For a toy robot we need the rear half of the left upper arm, one a toy and 100,000 a year. Distances are from the arm's centre line, 70 mm out from the toy's middle, and heights from the floor. A sprung shoulder unit lies across the seam at height 228. Its 10 mm shaft enters from the body; a 16 mm collar has its back 14 mm inboard; an 11 mm washer ends 1.8 mm outboard, and the 6.6 mm head of its screw 4.3 mm outboard. Its hub, 16.2 mm high with flat top and bottom, must turn with the arm against a slip torque of 60 mN·m.

The forearm hangs by a neck 11 mm across and 12 fore and aft, between its own top at height 188.3 and a flange at 191.1. The front half's 5.2 mm screw posts end ahead of the seam: by 4 mm at 15 mm outboard, height 225, and by 3 mm on the centre line, height 205. They take 2.6 x 8 mm screws with 4.9 mm heads. Along parts of the front half's seam stands a lip, 0.9 mm high and 0.8 mm under the skin. The chest is 20.5 mm inboard. A child may pull the arm with 67 N.

The arm has to trap two ready-built units as its halves close, so all their seats are ribs in one 1.5 mm ABS shell. A 1.3 mm wall stands just behind the shoulder's collar and takes an outward pull; another stands beyond the washer. Two level ribs, 16.5 mm apart, hold the hub's flats with 0.15 mm of play each. At 60 mN·m they see only a few newtons.

At the bottom a floor about 2.4 mm thick carries the forearm's flange. Its rectangular hole, 11.1 mm across, keeps the forearm from turning.

Two tubes reach past the seam to the front half's posts and sink the screw heads from behind, out of sight from the front. The seam has a rebate for the front half's lip. The shell bulges 28 mm outboard but stays 19.8 mm inboard, 0.7 mm clear of the chest. Panel lines, two slots and a ring are sunk 0.6 mm into the skin.

The part in CadQuery (millimetres):

```python
"""Left arm back."""

import math
import cadquery as cq

WALL, RIB = 1.5, 1.3  # shells, and ribs at their tips
DRAFT = math.tan(math.radians(0.7))  # ribs, bosses and bores
LEAN = math.tan(math.radians(1.5))  # shell walls at the parting
ROOT_R = 0.4
GROOVE = 0.6
PLAY = 0.15
LIP_H, LIP_INSET, LIP_PLAY = 0.9, 0.8, 0.07  # the stepped lip in every seam: its height, its depth under the skin, its play
SHOULDER_SCREW = (3.5, 9.5, 6.6, 3.3)
WASHER_T = 0.8
CLEAR = 2.9
WELL = 5.4
TUBE = 7.8
TUBE_FLOOR, SOCKET = 1.5, 1.0  # the post enters the tube's end by SOCKET
ARM_X = 70
SHOULDER_Z = 228
SHOULDER = [(188.5, -10.2, 10.2, 11.2, 11.2), (191, -11.2, 11.2, 12.1, 12.1), (195, -12, 12, 12.7, 12.7), (200, -12.9, 13.3, 13.5, 13.5), (204, -15.2, 16.2, 15.5, 15.5), (209, -18, 19.7, 18, 18),
            (217, -19.6, 23.7, 20.3, 20.3), (225, -19.8, 26.3, 21, 21), (231.5, -19.7, 28, 19.7, 19.7), (236, -19.2, 25, 17.3, 17.3), (240, -16.8, 18.5, 13.3, 13.3), (243, -11.5, 10.5, 8, 8), (244.4, -6, 3.5, 3, 3)], (2.25, 2.25)
PAD_LINE = [(-21, 231), ((-4, 236.8), (11, 236.6)), (11, 237.5), ((-4, 237.7), (-21, 231.9))]
PAD_BANDS = [[(-21, z), ((2, z + 2.5), (27, z - 1)), (27, z), ((2, z + 3.5), (-21, z + 1))] for z in (219, 213)]
SHAFT_D = 10
ARM_SCREWS = [(15, 225, -4), (0, 205, -3)]
CLICK_X = 58
CLICK_D = 16
HUB_T = 3.5
ARM_SPRING = dict(wire=0.8, outer=10.4, active_coils=3, free_length=14.5, fitted_length=9.5)
SPIGOT_X = CLICK_X + HUB_T + ARM_SPRING["fitted_length"]  # a washer-head screw on the spigot's end holds hub and spring
ELBOW_FLOOR = 2.4  # of the upper arm, where the forearm hangs
ELBOW_NECK = (11, 12)
ELBOW_Z = SHOULDER[0][0][0] + ELBOW_FLOOR + 0.4


def seat(u, z, w):
    """A plane through the axis that runs out (along +Y) from the point u across, z up and w out from the parting plane."""
    return cq.Plane(origin=(u, w, z), xDir=(0.6, 0, -0.8), normal=(0.8, 0, 0.6))


def along(spans, count):
    """Even steps along a chain of spans: the span of each step, and how far into it, from 0 to 1."""
    starts, out = [0], []
    for span in spans:
        starts.append(starts[-1] + span)
    for i in range(count + 1):
        at = starts[-1] * i / count
        k = min(sum(start <= at for start in starts), len(spans)) - 1
        out.append((k, (at - starts[k]) / spans[k]))
    return out


def even(rows, step=3.0):
    """Rows at even steps, on curves that pass through the given ones and never overshoot them."""
    spans = [math.hypot(b[0] - a[0], max(abs(q - p) for p, q in zip(a[1:], b[1:]))) for a, b in zip(rows, rows[1:])]
    rates = [[(q - p) / h for p, q in zip(a, b)] for a, b, h in zip(rows, rows[1:], spans)]
    slopes = [rates[0], *([2 * p * q / (p + q) if p * q > 0 else 0 for p, q in zip(a, b)] for a, b in zip(rates, rates[1:])), rates[-1]]
    out = []
    for k, t in along(spans, min(max(round(sum(spans) / step), 10), 28)):
        h = spans[k]
        out.append([(1 + 2 * t) * (1 - t) ** 2 * a + t * (1 - t) ** 2 * h * p + t * t * (3 - 2 * t) * b + t * t * (t - 1) * h * q
                    for a, b, p, q in zip(rows[k], rows[k + 1], slopes[k], slopes[k + 1])])
    return out


def arch(z, u0, u1, depth, n, past, count=20):
    """Points at even steps round half a section; n = 2 is an ellipse, 5 nearly square. Its flanks lean in for draft."""
    half, fine = (u1 - u0) / 2, [(u1 + LEAN * past, -past)]
    for k in range(121):
        c, s = math.cos(k * math.pi / 120), abs(math.sin(k * math.pi / 120))
        r = (abs(c) ** n + s ** n) ** (-1 / n)
        fine.append(((u0 + u1) / 2 + (half - LEAN * depth * r * s) * r * c, depth * r * s))
    fine.append((u0 - LEAN * past, -past))
    points = []
    for i, t in along([math.dist(a, b) for a, b in zip(fine, fine[1:])], count):
        (ua, wa), (ub, wb) = fine[i], fine[i + 1]
        points.append(cq.Vector(ua + t * (ub - ua), wa + t * (wb - wa), z))
    return points


def body(form, inset=0.0, past=1.0):
    """The back half of a smooth body, lofted through its rows and shrunk all round by inset. It reaches past the parting plane."""
    past = past + 0.3 * inset
    grid = [arch(r[0], r[1], r[2], r[4], form[1][1], past) for r in even(form[0])]
    last, sections = len(grid) - 1, []
    for i, row in enumerate(grid):
        points = []
        for k, p in enumerate(row):
            across = row[k + 1] - row[k - 1] if 0 < k < len(row) - 1 else cq.Vector(-LEAN, 1 if k == 0 else -1, 0)
            inward = (grid[min(i + 1, last)][k] - grid[max(i - 1, 0)][k]).cross(across).normalized()
            points.append(p + inward * inset)
        for k in (0, -1):
            points[k] = cq.Vector(points[k].x, -past, points[k].z)
        tilt = 0
        if i in (0, last):  # the ends are flat, with draft
            way = 1 if i == 0 else -1
            lift = sum(p.z - row[0].z for p in points) / len(points)
            level, tilt = row[0].z + (lift if abs(lift) > 0.7 * abs(inset) else way * inset), way * DRAFT
            points = [cq.Vector(p.x, p.y, level + tilt * p.y) for p in points]
        step = (points[1] - points[0]).Length
        ways = [cq.Vector(-LEAN, w, tilt * w) * step for w in (1, -1)]
        sections.append(cq.Wire.assembleEdges([
            cq.Edge.makeSpline(points, ways, parameters=[float(k) for k in range(len(points))], scale=False),
            cq.Edge.makeLine(points[-1], points[0]),
        ]))
    return cq.Solid.makeLoft(sections)


def outline(steps, w, grow=0.0):
    """A closed chain of lines and arcs at the depth w, larger all round by grow."""
    chain = [(p, k == 0 and isinstance(step[0], tuple)) for step in steps for k, p in enumerate(step if isinstance(step[0], tuple) else [step])]
    points = [cq.Vector(p[0], p[1], 0) for p, _ in chain]
    turn = math.copysign(1, sum(a.cross(b).z for a, b in zip(points, points[1:] + points[:1])))
    normals = [(b - a).normalized().cross(cq.Vector(0, 0, turn)) for a, b in zip(points, points[1:] + points[:1])]
    points = [p + (normals[k - 1] + normals[k]) * (grow / (1 + normals[k - 1].dot(normals[k]))) for k, p in enumerate(points)]
    points = [(p.x, p.y) for p in points]
    path = cq.Workplane("XZ", origin=(0, w, 0)).moveTo(*points[0])
    for k in range(1, len(chain)):
        if chain[k][1]:
            path = path.threePointArc(points[k], points[(k + 1) % len(chain)])
        elif not chain[k - 1][1]:
            path = path.lineTo(*points[k])
    return path.close().val()


def slab(steps, w0, w1, grow0, grow1):
    """An outline drawn out from w0 to w1, grown by different amounts at the two ends."""
    return cq.Solid.makeLoft([outline(steps, w0, grow0), outline(steps, w1, grow1)], True)


def block(u0, u1, z0, z1, w0, w1=45):
    """A rib or pocket with these sizes at w0; it thickens toward w1."""
    grow = DRAFT * abs(w1 - w0)
    (u0, u1), (z0, z1) = sorted((u0, u1)), sorted((z0, z1))
    rings = [cq.Wire.makePolygon([cq.Vector(u, w, z) for u, z in ((u0 - g, z0 - g), (u1 + g, z0 - g), (u1 + g, z1 + g), (u0 - g, z1 + g))], close=True)
             for w, g in ((w0, 0), (w1, grow))]
    return cq.Solid.makeLoft(rings, True)


def turned(profile, place):
    """A profile of (radius, height) points, revolved about the axis of a seat."""
    return cq.Workplane(place).polyline(profile).close().revolve(360, (0, 0), (0, 1)).val()


def tube(u, z, joint, length=55):
    """The tube round a sunk screw, with a socket for the post of the other half."""
    return turned([(0, 0), (WELL / 2, 0), (WELL / 2, -SOCKET), (TUBE / 2, -SOCKET), (TUBE / 2 + DRAFT * length, length), (0, length)], seat(u, z, joint))


def well(u, z, joint, length=55):
    """The hole for that screw and its head."""
    return turned([(0, -0.5), (CLEAR / 2, -0.5), (CLEAR / 2, TUBE_FLOOR), (WELL / 2, TUBE_FLOOR), (WELL / 2 + DRAFT * length, length), (0, length)], seat(u, z, joint))


def beyond():
    """All that lies on the other side of the parting plane."""
    return cq.Solid.makeBox(400, 100, 600, cq.Vector(-200, -100, -200))


def grooves(form, lines=(), slots=(), rings=()):
    """What is sunk into a body: outlines, slots (u, z, angle, length, width), and rings of two radii round points; all with draft."""
    floor, reach = body(form, GROOVE, past=1.4), 25
    cutters = [slab(line, -0.3, reach, 0, reach * DRAFT) for line in lines]
    for u, z, angle, length, width in slots:
        grow = 2 * (reach + 0.3) * DRAFT
        cutters.append(cq.Workplane("XZ", origin=(0, reach, 0)).moveTo(u, z).slot2D(length + grow, width + grow, angle).extrude(reach + 0.3, taper=0.7).val())
    for u, z, r0, r1 in rings:
        cutters.append(turned([(r0, 0), (r1, 0), (r1 + reach * DRAFT, reach), (r0 - reach * DRAFT, reach)], seat(u, z, 0)))
    return [cutter.cut(floor) for cutter in cutters]


def faired(edge, step=0.8):
    """A curve as a plain spline through points at even steps."""
    count = max(round(edge.Length() / step), 3)
    points = list(edge.positions([k / count for k in range(count + 1)]))
    for i in (0, -1):
        points[i] = min((v.Center() for v in edge.Vertices()), key=lambda end: (end - points[i]).Length)
    return cq.Edge.makeLine(points[0], points[-1]) if edge.geomType() == "LINE" else cq.Edge.makeSpline(points)


def seam(form, gaps):
    """All that lies past the half's rim, with the rebate for the other half's lip; it stops at the gaps (u0, u1, z0, z1)."""
    play = LIP_PLAY
    sheet = cq.Face.makePlane(800, 800, cq.Vector(0, 0, 0), cq.Vector(0, 1, 0))
    stops = [cq.Solid.makeBox(u1 - u0 - 4 * play, 2, z1 - z0 - 4 * play, cq.Vector(u0 + 2 * play, -1, z0 + 2 * play)) for u0, u1, z0, z1 in gaps]
    strip = sheet.intersect(body(form, LIP_INSET - play, 1.07)).cut(body(form, WALL + 0.4 + 2 * play, 1.07), *stops).clean()
    rim = [beyond()]
    for face in strip.Faces():
        wire = cq.Wire.assembleEdges([faired(edge) for edge in face.outerWire().Edges()])
        rim.append(cq.Solid.extrudeLinear(cq.Face.makeFromWires(wire.translate(cq.Vector(0, -0.3, 0))), cq.Vector(0, LIP_H + 0.4, 0)))
    return rim


def corners(solid):
    """A solid's sharp outside corners."""
    found = []
    for edge in solid.Edges():
        faces = edge.ancestors(solid, "Face").Faces()
        if len(faces) == 2:
            middle = edge.positionAt(0.5)
            a, b = [face.normalAt(middle) for face in faces]
            if a.cross(b).Length > 0.3 and not solid.isInside(middle + (a - b) * 0.05):
                found.append(edge)
    return found


def eased(shape, radius, low):
    """A shape whose outside corners are rounded from a depth on. Cut from a piece, it leaves fillets there."""
    out = []
    for solid in shape.Solids():
        edges = [edge for edge in corners(solid) if edge.positionAt(0.5).y > low]
        out.append(solid.fillet(radius, edges) if edges else solid)
    return out


def upper_arm(posts):
    """The back half of a left upper arm about its own centre line: shoulder pad, bearings and guides for the shoulder's cartridge, and the rectangular hole for the forearm's neck."""
    washer_x = SPIGOT_X + WASHER_T + PLAY - ARM_X
    collar_x, guide = CLICK_X - 2.1 - ARM_X, CLICK_D / 2 + PLAY + 0.1
    marks = [(17, 235.8, -14, 9.5, 1.8), (18, 230.5, -8, 9.5, 1.8)]
    bands = [[(-15, z), (15, z), (15, z + 0.8), (-15, z + 0.8)] for z in (194.5, 200)]
    ribs = [block(-15, 15, 186, ELBOW_Z - 0.45, -0.5), block(collar_x - RIB, collar_x, 214, 246, -0.5),
            block(washer_x + 0.1, washer_x + 0.1 + RIB, SHOULDER_Z - guide - RIB, SHOULDER_Z + guide + RIB, -0.5),
            *(block(collar_x - 0.5, washer_x + 0.5, SHOULDER_Z + s * guide, SHOULDER_Z + s * (guide + RIB), -0.5) for s in (1, -1))]
    room = eased(body(SHOULDER, WALL).cut(*ribs, *posts).clean(), ROOT_R, 0.4)
    lines = grooves(SHOULDER, [PAD_LINE, *PAD_BANDS, *bands], marks, [(-13.5, 227, 1.9, 2.9)])
    half = body(SHOULDER).cut(*room, *lines).clean()

    # the half ends at its rim, which the posts may pass
    half = half.cut(*seam(SHOULDER, [(-30, 30, 180, 202), (-30, 30, 211, 221.5), (-30, -10, 215, 235)])).clean()
    half = half.fuse(*(post.intersect(beyond()) for post in posts)).clean()

    shaft = cq.Workplane("YZ", origin=(48 - ARM_X, 0, SHOULDER_Z)).circle(SHAFT_D / 2 + PLAY).extrude(CLICK_X - 1 - 48)
    spigot = cq.Workplane("YZ", origin=(CLICK_X - ARM_X, 0, SHOULDER_Z)).circle(SHOULDER_SCREW[2] / 2 + PLAY).extrude(ARM_X + washer_x + 3 - CLICK_X)
    neck = block(-ELBOW_NECK[0] / 2 - 0.05, ELBOW_NECK[0] / 2 + 0.05, 187, ELBOW_Z + 1, ELBOW_NECK[1] / 2 + 0.1, -1)
    return half.cut(shaft.val(), spigot.val(), neck).clean()


def make_left_arm_back():
    back = upper_arm([tube(*screw) for screw in ARM_SCREWS])
    return cq.Workplane(obj=back.cut(*(well(*screw) for screw in ARM_SCREWS)).clean())


result = make_left_arm_back()
```
